Two heavy cables leave the top of a furnace's transformer, with a mains wire between them. This part holds all three in place, so that they can't touch each other or pull on their terminals.

- Supports: two steel flanges at the same height, from 73 to 98 mm on either side of the middle. Each has a 5.5 mm hole at 83 mm, 20 mm from the flange's end.
- Cables: 12 mm across, 64 V and 140 A, at 50 mm on either side of the middle.
- Wire: 7 mm across, 230 V and 39 A, in the middle.
- All three run parallel, at right angles to the line between the supports, and lie on top.
- The coils are 20 mm below the flanges' upper faces, and the air there is warm.
- The part must not conduct.
- Sixty are needed a year.

The part is a bridge between two flanges, right over the coils, with live cables on it. That asks for a stiff insulator that bears warmth, so I choose G10 glass laminate, 8 mm thick.

It is 186 mm long, which puts 20 mm of each end on its flange and 10 mm of board beyond each M5 bolt. The width of 36 mm keeps it 2 mm inside the flanges' ends.

Each cable gets a pair of 5.5 mm holes, 11 mm apart. A cable tie goes down one, under the board and up the other, and draws the cable on to the face. The 20 mm over the coils leaves room to thread it. The same pair serves the thin wire in the middle.

Tied like this, the heavy cables stay 88 mm apart, and each is about 40 mm from the mains wire.

The outline, with 4 mm corners, and all eight holes are cut from sheet on a router in one setting, with no tool to pay for.

CAD program (build123d, mm):

```python
"""Cleat board. The secondary's cables are tied to it against their magnetic force, with the primary's return between them."""

from build123d import *

CLEAR = {3: 3.4, 4: 4.5, 5: 5.5, 6: 6.6, 8: 9}  # ISO 273 medium
CORE_L = 300
LIMB = 60
CLAMP_HOLE = 37
YOKE_X = (CORE_L - LIMB) / 2
TAG_T = 8
TAG_W = 36
TAG_X = YOKE_X - CLAMP_HOLE
TIE_PITCH = 11
BAR_X = 50
UP = (0, 0, 1)
STANDING, HANGING = ((Align.CENTER, Align.CENTER, end) for end in (Align.MIN, Align.MAX))
CUT = Mode.SUBTRACT


def on(point, way, x=None):
    """A place at the point, with its z along the way."""
    return Location(Plane(point, x_dir=x, z_dir=way))


def boss(points, way, d, length, mode=Mode.ADD):
    with Locations(*[on(p, way) for p in points]):
        Cylinder(d / 2, length, align=STANDING, mode=mode)


def drill(points, way, d, depth):
    boss(points, way, d, depth, CUT)


def run(section, axis, start, end, mode=Mode.ADD):
    """Extrudes a section along an axis. It is drawn in y, z for "x"; in x, z for "y"; in x, y for "z"."""
    plane = {"x": Plane.YZ.offset(start), "y": Plane.XZ.offset(-end), "z": Plane.XY.offset(start)}[axis]
    extrude(plane * section, amount=end - start, dir=plane.z_dir, mode=mode)


def oblong(w, h, r=0, at=((0, 0),)):
    with BuildSketch() as section:
        with Locations(*at):
            RectangleRounded(w, h, r) if r else Rectangle(w, h)
    return section.sketch


def pair(middle, pitch):
    return (middle - pitch / 2, middle + pitch / 2)


stud_xs = ()
tie_xs = [x for middle in (-BAR_X, 0, BAR_X) for x in pair(middle, TIE_PITCH)]

with BuildPart() as board:
    run(oblong(2 * TAG_X + 20, TAG_W, 4), "z", 0, TAG_T)
    drill([(x, 0, 0) for x in (-TAG_X, TAG_X, *tie_xs)], UP, CLEAR[5], TAG_T)
    if stud_xs:
        drill([(x, 0, 0) for x in stud_xs], UP, CLEAR[8], TAG_T)

result = board.part
```
